Two upright walls carry the shafts in the middle of a circuit breaker's spring mechanism. Their inward faces stand at x ±50. Positions are (y, z), from the front cover's face and the wheels' lowest line.

- Surrounding shell, inner corners: (162, 481), (162, 269), (219, 113). From y 226 a bar hangs 8 mm below the deck. The front sill ends at y 7.5; the floor bar's top is at z 52.
- Main shaft (157, 170) and charging shaft (95, 400): bearing housings with 54 mm spigots, three M5 on a 64 mm circle.
- Trip shaft (55, 228) and closing shaft (55, 316): 16 mm, in 22 mm bushes in the right wall. Both carry arms, so they go in from the front.
- Rocker axle (148, 349) and latch axle (123, 228): 12 mm.
- Button wells: 35 mm across at x ±70, z 272, reaching y 10.5.
- Cable grommets: 20 mm holes at (28, 463) and (24, 202).
- Screwed-on units: two switches, M4 at (114, 466), (142, 466), (52, 138) and (80, 138); board tray, M4 at (25, 350) and (25, 410); charge flag's pivot, M5 at (150, 428); overcurrent releases' yoke, 6.6 mm holes at (71.5, 145.5) and (71.5, 161.5).
- Pressed-in spring anchors and stops: 8 mm at (85, 163); 4 mm at (20.4, 250), (63, 209), (13.2, 294), (47, 284) and (60, 449.5).

The latch axle takes 2.2 kN. Shafts must run true through all walls. We build 4,000 walls a year.

True shaft lines matter most here, and welding pulls plates out of place. I laser-cut the wall from 5 mm S235 and make its small holes in a jig. The seats for housings and bushes are bored in line only after the walls are welded into the shell.

If one wall took the whole latch load, the axle would press with 2,200 / (12 × 5) = 37 MPa, which is low for this steel. The thickness also gives the M5 screws six turns of thread.

The trip and closing shafts can't be threaded in sideways past their own arms. A 17 mm slot therefore runs from the front edge to each 22 mm seat. The shaft slides in, and in the right wall its bush, too wide for the slot, closes the keyhole.

A recess in the front edge reaches y 14 and clears the button well by 3.5 mm. The rear edge is stepped under the deck's bar. Every plate carries the holes for both places, so left and right are the same piece.

CAD program (OpenSCAD, mm):

```openscad
// Inner partition, either of the two walls. x = 0 is the middle of its thickness; y and z count as in the brief.

$fn = 96;

function polar(centre, radius, angle) = centre + radius * [cos(angle), sin(angle)];

// Direction from a to b, in degrees.
function bearing(a, b) = atan2(b[1] - a[1], b[0] - a[0]);

// The pin where an arm about a meets a link from b.
function meet(a, arm, b, link, side) =
    let (gap = norm(b - a))
    polar(a, arm, bearing(a, b) + side * acos((arm^2 + gap^2 - link^2) / (2 * arm * gap)));

FRAME_T = 4;
PARTITION_T = 5;
FRAME_Y = 3;
BACK_Y = 166;
DECK_Y = 222;
REAR_Y = 406;
BASE_Z = 48;
DECK_Z = 117;
KNEE_Z = 270;
TOP_Z = 485;
FOOT_Z = BASE_Z + FRAME_T;
UNDER_DECK = DECK_Z - FRAME_T;
UNDER_TOP = TOP_Z - FRAME_T;
SHELL = [[FRAME_Y, TOP_Z], [BACK_Y, TOP_Z], [BACK_Y, KNEE_Z], [DECK_Y, DECK_Z], [REAR_Y, DECK_Z], [REAR_Y, BASE_Z]];
SILL_Y = 7.5;
CABLE_HOLE = [28, 463];
LOW_CABLE_HOLE = [24, 202];
GROMMET_D = 20;
JIG_HOLES = [[120, 110], [125, 255], [75, 455]];  // hold the partitions in line for welding
DECK_BAR_YS = [226, 272];
DECK_BAR_T = 8;
UNDER_BAR = UNDER_DECK - DECK_BAR_T;
BUTTON_Z = 272;
MAIN = [157, 170];
CAM = [95, 400];
ROCKER = [148, 349];
LATCH = [123, 228];
TRIP = [55, 228];
CLOSE = [55, 316];
MOTOR = [45, 172];
FLAG_PIVOT = [150, 428];
LATCH_SHAFT_D = 16;
BUSH_D = 22;
AXLE_PIN_D = 12;
ANCHOR_D = 4;
ANCHOR_PIN_D = 8;
SPIGOT_D = 54;
HOUSING_PCD = 64;
HOUSING_SCREWS = [for (shaft = [MAIN, CAM], a = [60, 180, 300]) polar(shaft, HOUSING_PCD / 2, a)];
SHAFT_SEATS = [[SPIGOT_D, MAIN], [SPIGOT_D, CAM], [BUSH_D, TRIP], [BUSH_D, CLOSE]];  // bored in line through the welded partitions, before the side plates go on
TAIL_RELIEF = 0.6;
DRUM_R = 14;
BITE = 2;
HOLD_TAIL = norm(TRIP - LATCH) - TAIL_RELIEF;
LET_GO = bearing(TRIP, meet(TRIP, DRUM_R, LATCH, HOLD_TAIL, -1)) + 90;  // lean of the notch in the trip shaft as it lets go of the latch
NOTCH_ANGLE = LET_GO + BITE / DRUM_R * 180 / PI;
TRIPPED = NOTCH_ANGLE - acos(HOLD_TAIL / norm(TRIP - LATCH));
BITE_ARM = 19;
BITE_TIP = 6;
RETURN_SPAN = 38;
PADDLE_ANCHOR = 22;
PADDLE_STOP = 32;
PADDLE_FACE = 6;
TRIP_POST = TRIP + [-RETURN_SPAN + PADDLE_ANCHOR * sin(TRIPPED), PADDLE_ANCHOR];
TRIP_STOP = TRIP + [BITE_TIP + ANCHOR_D / 2, -BITE_ARM];
CLOSE_POST = CLOSE + [-RETURN_SPAN - 3.8, -PADDLE_ANCHOR];
CLOSE_STOP = CLOSE + [-PADDLE_FACE - ANCHOR_D / 2, -PADDLE_STOP];
PADDLE_PINS = [TRIP_POST, TRIP_STOP, CLOSE_POST, CLOSE_STOP];  // spring anchor and stop of each shaft that a button turns
LATCH_POST = [85, 163];
BOX_SCREWS = [for (a = [225, 315, 10]) polar([0, 0], 37.5, a)];
MOTOR_SCREWS = [for (screw = BOX_SCREWS) MOTOR + screw];
YOKE_SCREWS = [for (z = [0, 16]) MOTOR_SCREWS[1] + [0, z]];
LIMIT_SWITCH = [120, 451];
BLOCKER_SWITCH = [58, 123];
SWITCH_HOLES = [[-6, 15], [22, 15]];
SWITCH_REACH = 8;
LIMIT_SCREWS = [for (switch = [LIMIT_SWITCH, BLOCKER_SWITCH], hole = SWITCH_HOLES) switch + hole];
SWITCH_PRESS = 3;
FLAG_BACK = LIMIT_SWITCH[1] - SWITCH_REACH + SWITCH_PRESS;
FLAG_STOP = [60, FLAG_BACK + 1.5 + ANCHOR_D / 2];
TRAY_SCREWS = [[25, 350], [25, 410]];

ARC_STEPS = 24;

function unit(v) = v / norm(v);
function flat(p) = [p[0], p[1]];

// Points of the arc that rounds the corner between two neighbours.
function rounded(before, corner, after, r) =
    let (
        a = unit(before - corner),
        b = unit(after - corner),
        half = acos(a * b) / 2,
        centre = corner + unit(a + b) * r / sin(half),
        start = bearing(centre, corner + a * r / tan(half)),
        sweep = sign(cross(b, a)) * (180 - 2 * half)
    )
    [for (i = [0 : ARC_STEPS]) polar(centre, r, start + sweep * i / ARC_STEPS)];

// A face through the corners [u, v], or [u, v, radius] where a corner is rounded.
module outline(points) {
    n = len(points);
    polygon([
        for (i = [0 : n - 1])
            let (p = points[i])
            each len(p) < 3
                ? [p]
                : rounded(flat(points[(i + n - 1) % n]), flat(p), flat(points[(i + 1) % n]), p[2])
    ]);
}

module holes(d, centres) {
    for (centre = centres)
        translate(centre) circle(d = d);
}

module slot(width, a, b) {
    hull() holes(width, [a, b]);
}

// Inner face of the bent shell at one of its bends, with inner bend radius r.
function lining(i, t, r) =
    let (
        come = bearing(SHELL[i - 1], SHELL[i]),
        bend = bearing(SHELL[i], SHELL[i + 1]) - come
    )
    concat(polar(SHELL[i], t / cos(bend / 2), come + bend / 2 - 90), [bend > 0 ? r + t : r]);

module partition_outline() {
    difference() {
        outline([
            [SILL_Y, UNDER_TOP],
            for (i = [1 : 3]) lining(i, FRAME_T, FRAME_T),
            [DECK_BAR_YS[0], UNDER_DECK],
            [DECK_BAR_YS[0], UNDER_BAR],
            [DECK_Y + 13, UNDER_BAR],
            [DECK_Y + 13, FOOT_Z, 10],
            [SILL_Y, FOOT_Z]
        ]);
        holes(GROMMET_D, [CABLE_HOLE]);
        holes(6, JIG_HOLES);
        for (seat = SHAFT_SEATS)
            holes(seat[0], [seat[1]]);
        holes(5, HOUSING_SCREWS);
        for (shaft = [TRIP, CLOSE])  // the shaft enters by the slot; in the right wall its bush closes the keyhole
            slot(LATCH_SHAFT_D + 1, [0, shaft[1]], shaft);
    }
}

rotate([90, 0, 90])
    linear_extrude(height = PARTITION_T, center = true)
        difference() {
            partition_outline();
            holes(ANCHOR_D, concat(PADDLE_PINS, [FLAG_STOP]));
            holes(GROMMET_D, [LOW_CABLE_HOLE]);
            holes(ANCHOR_PIN_D, [LATCH_POST]);
            holes(6.6, YOKE_SCREWS);
            holes(4, concat(LIMIT_SCREWS, TRAY_SCREWS));
            holes(5, [FLAG_PIVOT]);
            holes(AXLE_PIN_D, [ROCKER, LATCH]);
            holes(44, [[-8, BUTTON_Z]]);
        }
```
